- The face of a 10 kg plug-in battery module, and what the hand pulls it by: 100 N forward. A cabinet door leaves 23 mm in front of the case.
- Millimetres; x from the case's inboard side, y from its front edge, rearward positive, z from mid-height. Case 209 x 62.4.
- Steel wall behind, front face y 27: 2.9 mm screws at x 51 and 202.5, z ±24.5.
- Two 0.8 mm plates are bonded on, faces at y −7: 65.2 x 59.6 at x 34, 96.2 x 59.6 at x 162.
- Latch slide behind the face: x 7 to 32, 1.5 thick, front at y −4.2. Its 13 mm knob at (20, 0) rises 8 and must stop there.
- On-off disc, 11 mm, at (162, 0). Cooling air enters round it.
- Lamp at x 48, y 11, shining outboard; it must be seen from the front. Its 5 mm lens reaches x 53.4.
- Fingers must not reach the latch from behind.
- 8,000 yearly, 0 to 40 °C.

A bow handle with room for fingers behind it doesn't fit in 23 mm. So the grip goes inward: a pocket about 41 mm wide, 50 mm high and 24 mm deep. Its inboard wall stops after 10 mm and forms a lip, with 17 mm behind it for the fingertips. A rib ends that space and shields the latch.

The lip is 1.6 mm thick. Pulled at its middle, between two ties 49 mm apart, it sees 100 x 49 / 4 / (1.6 x 10² / 6) = 46 MPa, against roughly 55 MPa for PC-ABS. The ties lead the pull to the bosses at x 51.

The pocket's outboard wall slants at 45° and turns the lamp's light to the front. A notch in the rib lets it through. The notch narrows toward the face by 2° a side, for the mould's draft, and is 5.95 mm wide at the lamp's axis. That leaves the 5 mm lens about 0.5 mm a side; a notch 1 mm narrower would have 4.95 mm there, and the lens would bind in it.

The part is moulded in flame-retardant PC-ABS with walls of 1.6 to 1.8 mm. The mould's halves meet behind the lip, so the opening there needs no slide. Ribs guide the latch with 0.2 mm a side, and the end of the knob's slot stops it after 8 mm. Shallow recesses locate the plates.

The model, in CadQuery:

```python
"""Bezel."""

import math
import cadquery as cq

RIGHT = (1, 0, 0)
REAR = (0, 1, 0)
SIDES = (1, -1)
MODULE_H = 62.4
CASE = 1
TOP = MODULE_H / 2
FRONT_WALL_Y = 28
BEZEL_W, BEZEL_RIM, BEZEL_WALL, BEZEL_CORNER_R = 211.5, 1.4, 1.8, 1
PLATE_Y, PLATE_T, PLATE_PROUD = -7, 0.8, 0.4
FACE_Y, SEAT_Y = PLATE_Y + PLATE_PROUD, PLATE_Y + PLATE_T
BEZEL_BACK_Y = SEAT_Y + BEZEL_WALL
PLATE_H = MODULE_H - 2 * BEZEL_RIM
PLATE_CORNER_R, PLATE_PLAY = 0.5, 0.1
LOCK_PLATE_X = (BEZEL_RIM, 66.6)
POCKET_X, POCKET_H, POCKET_DEPTH, POCKET_LIP, POCKET_WALL, POCKET_TAPER = (70.4, 111.6), 50, 24, 10, 1.6, 0.5  # the outboard wall slants at 45 degrees
SHUT_OFF = [(POCKET_X[0] + x, FACE_Y + y) for x, y in ((0.9, POCKET_LIP), (1.7, POCKET_DEPTH + BEZEL_WALL))]  # the mould's halves meet behind the lip
BOSS_XS, BOSS_Z, BOSS_D, BOSS_GRIP, BEZEL_RIB_W = (51, 202.5), 24.5, 6.6, 11, 1.5
DRAFT, ROOT_R = 1, 0.5
VENT_X = 162
VENT_PLATE_W = 2 * (BEZEL_W - BEZEL_RIM - VENT_X)
LAND_X, LAND_Y = (LOCK_PLATE_X[1] + PLATE_T, VENT_X - VENT_PLATE_W / 2 - PLATE_T), FACE_Y + BEZEL_WALL  # the back of the face between the plates
VENT_WINDOW, VENT_HUB_D, VENT_BAR_W = (90, 48.6), 39, 6
DISC_D = 11
KNOB_X = 20
KNOB_D = 13
LATCH_TRAVEL = 8
SLIDER_T = 1.5
SLIDER_X = (7, 32)
SLIDER_Z = (-17, 15.5)
SLIDE_PLAY, SLIDE_RIB_W, SLIDE_RIB_H = 0.2, 1.2, 4.4
REST_PLAY = 0.5
LAMP_Y = 11
LAMP_D = 6.4
PILOT_D = 2.3


def middle(pair):
    return (pair[0] + pair[1]) / 2


def span(pair):
    return pair[1] - pair[0]


def about(centre, size):
    return (centre - size / 2, centre + size / 2)


BEZEL_SCREWS = [(x, s * BOSS_Z) for x in BOSS_XS for s in SIDES]


def rounds(d, y0, y1, end_d):
    """A cone at each screw, from d at y0 to end_d at y1."""
    cone = cq.Solid.makeCone(d / 2, end_d / 2, y1 - y0)
    return (
        cq.Workplane(cq.Plane((0, y0, 0), RIGHT, REAR))
        .pushPoints(BEZEL_SCREWS)
        .eachpoint(lambda spot: cone.moved(spot), True)
    )


def block(y0, y1, xs, zs, radius=0, taper=0):
    """A block given by its ranges in x and z at y0, which narrows toward y1."""
    section = cq.Sketch().rect(span(xs), span(zs))
    if radius:
        section = section.vertices().fillet(radius)
    plane = cq.Plane((middle(xs), y0, middle(zs)), RIGHT, (0, y1 - y0, 0))
    return cq.Workplane(plane).placeSketch(section).extrude(abs(y1 - y0), taper=taper)


def pocket_form(y, xs, height, radius):
    """The inside or outside of the grip pocket, from its mouth at y."""
    floor = (xs[0] + POCKET_TAPER, xs[1] - POCKET_DEPTH)
    return (
        cq.Workplane(cq.Plane((0, y, 0), RIGHT, REAR))
        .moveTo(middle(xs), 0)
        .rect(span(xs), height)
        .workplane(offset=POCKET_DEPTH)
        .moveTo(middle(floor), 0)
        .rect(span(floor), height - 2 * POCKET_TAPER)
        .loft(ruled=True)
        .edges("not <Y")
        .fillet(radius)
    )


def level(y, xs=(0, BEZEL_W), zs=(-TOP, TOP)):
    """Selects the edges that lie at y."""
    return cq.selectors.BoxSelector((xs[0], y - 0.005, zs[0]), (xs[1], y + 0.005, zs[1]))


bezel = block(0, FACE_Y, (0, BEZEL_W), (-TOP, TOP), BEZEL_CORNER_R, DRAFT)
bezel = bezel.faces("<Y").edges().fillet(0.4)
hollow = ((BEZEL_WALL, BEZEL_W - BEZEL_WALL), about(0, MODULE_H - 2 * BEZEL_WALL))
bezel = bezel.cut(block(0, BEZEL_BACK_Y, *hollow, 0.8, DRAFT))
bezel = bezel.edges(level(BEZEL_BACK_Y)).fillet(ROOT_R)
for x, w in ((middle(LOCK_PLATE_X), span(LOCK_PLATE_X)), (VENT_X, VENT_PLATE_W)):
    recess = (about(x, w + 2 * PLATE_PLAY), about(0, PLATE_H + 2 * PLATE_PLAY))
    bezel = bezel.cut(block(SEAT_Y, SEAT_Y - PLATE_T, *recess, PLATE_CORNER_R))
bezel = bezel.edges(level(SEAT_Y)).fillet(2 * PLATE_PLAY)

# Air windows round the switch's hub, and the slot whose end stops the lifted latch
windows = (
    cq.Sketch()
    .rect(*VENT_WINDOW)
    .vertices()
    .fillet(1)
    .reset()
    .circle(VENT_HUB_D / 2, mode="s")
    .rect(VENT_BAR_W, MODULE_H, mode="s")
    .circle(DISC_D / 2 + 0.2)
)
bezel = bezel.cut(
    cq.Workplane("XZ", origin=(VENT_X, BEZEL_BACK_Y, 0)).placeSketch(windows).extrude(BEZEL_WALL)
)
bezel = bezel.cut(
    cq.Workplane("XZ", origin=(KNOB_X, BEZEL_BACK_Y, (LATCH_TRAVEL - REST_PLAY) / 2))
    .slot2D(KNOB_D + LATCH_TRAVEL + REST_PLAY, KNOB_D + 2 * SLIDE_PLAY, 90)
    .extrude(BEZEL_WALL)
)

# Between the plates the face is cored to its wall
land_h = span(hollow[1]) + 2 * LAND_Y * math.tan(math.radians(DRAFT))
bezel = bezel.cut(block(LAND_Y, LAND_Y + BEZEL_WALL, LAND_X, about(0, land_h), 0.8))
bezel = bezel.edges(level(LAND_Y, about(middle(LAND_X), span(LAND_X) + 1))).fillet(0.3)

# Grip pocket, open inboard behind a lip that the fingers hook round
near, far = POCKET_X
pocket_h = POCKET_H + 2 * POCKET_WALL
bezel = bezel.union(pocket_form(LAND_Y, (near - POCKET_WALL, far + POCKET_TAPER), pocket_h, POCKET_WALL))
bezel = bezel.edges(level(LAND_Y, LAND_X, about(0, pocket_h + 1))).fillet(ROOT_R)
bezel = bezel.cut(pocket_form(FACE_Y, POCKET_X, POCKET_H, ROOT_R))
bezel = bezel.cut(
    cq.Workplane("XY")
    .polyline([*SHUT_OFF, *((LAND_X[0], y) for _, y in SHUT_OFF[::-1])])
    .close()
    .extrude(TOP, both=True)
)

# Slider guides, the rib that keeps fingers from the latch, and screw bosses cored from both ends
guide_xs = about(middle(SLIDER_X), span(SLIDER_X) + 2 * SLIDE_PLAY + SLIDE_RIB_W)
guides = [(about(x, SLIDE_RIB_W), (SLIDER_Z[0], SLIDER_Z[1] + LATCH_TRAVEL)) for x in guide_xs]
bezel = bezel.union(block(BEZEL_BACK_Y, BEZEL_BACK_Y + SLIDE_RIB_H, *guides[0], ROOT_R, 0.5))
bezel = bezel.union(block(BEZEL_BACK_Y, BEZEL_BACK_Y + SLIDER_T + SLIDE_PLAY, *guides[1], ROOT_R))
guide_roots = [level(BEZEL_BACK_Y, about(x, 2 * SLIDE_RIB_W)) for x in guide_xs]
bezel = bezel.edges(guide_roots[0] + guide_roots[1]).fillet(ROOT_R)
bezel = bezel.union(
    block(BEZEL_BACK_Y, BEZEL_BACK_Y + POCKET_DEPTH, about(BOSS_XS[0], BEZEL_RIB_W), (-BOSS_Z, BOSS_Z), taper=0.5)
)
bezel = bezel.union(rounds(BOSS_D, SEAT_Y, FRONT_WALL_Y - CASE, BOSS_D - 0.7))
flank_x, flank_z = about(BOSS_XS[0], 2), about(0, 2 * BOSS_Z - BOSS_D / 2)
flanks = cq.selectors.BoxSelector((flank_x[0], 1, flank_z[0]), (flank_x[1], POCKET_DEPTH / 2, flank_z[1]))
bezel = bezel.edges(flanks).fillet(2 * ROOT_R)
bezel = bezel.edges(level(BEZEL_BACK_Y, about(BOSS_XS[0], BOSS_D))).fillet(ROOT_R)
for s in SIDES:  # ties lead the pull from the lip to the bosses
    tie = ((BOSS_XS[0], near - POCKET_WALL / 2), about(s * BOSS_Z, BEZEL_RIB_W))
    bezel = bezel.union(block(SEAT_Y, SEAT_Y + POCKET_LIP - 2 * PLATE_T, *tie, taper=0.5))
bezel = bezel.cut(rounds(4, SEAT_Y, FRONT_WALL_Y - BOSS_GRIP, 3.4))
bezel = bezel.cut(rounds(PILOT_D, FRONT_WALL_Y - BOSS_GRIP, FRONT_WALL_Y, PILOT_D + 0.2))

# the lamp looks through the rib
notch_y = LAMP_Y - LAMP_D / 2
notch_w = LAMP_D + 1  # at y 31.8, beyond the rib's end; it narrows to 5.95 at the lamp's axis, for a 5 mm lens
notch_floor = notch_w / 2 - POCKET_DEPTH * math.tan(math.radians(2 * DRAFT))
notch = (
    cq.Sketch()
    .polygon(
        [
            (notch_y, -notch_floor),
            (notch_y + POCKET_DEPTH, -notch_w / 2),
            (notch_y + POCKET_DEPTH, notch_w / 2),
            (notch_y, notch_floor),
            (notch_y, -notch_floor),
        ]
    )
    .vertices("<X")
    .fillet(2)
)
bezel = bezel.cut(
    cq.Workplane("YZ", origin=(BOSS_XS[0], 0, 0)).placeSketch(notch).extrude(BEZEL_RIB_W, both=True)
)

result = bezel
```
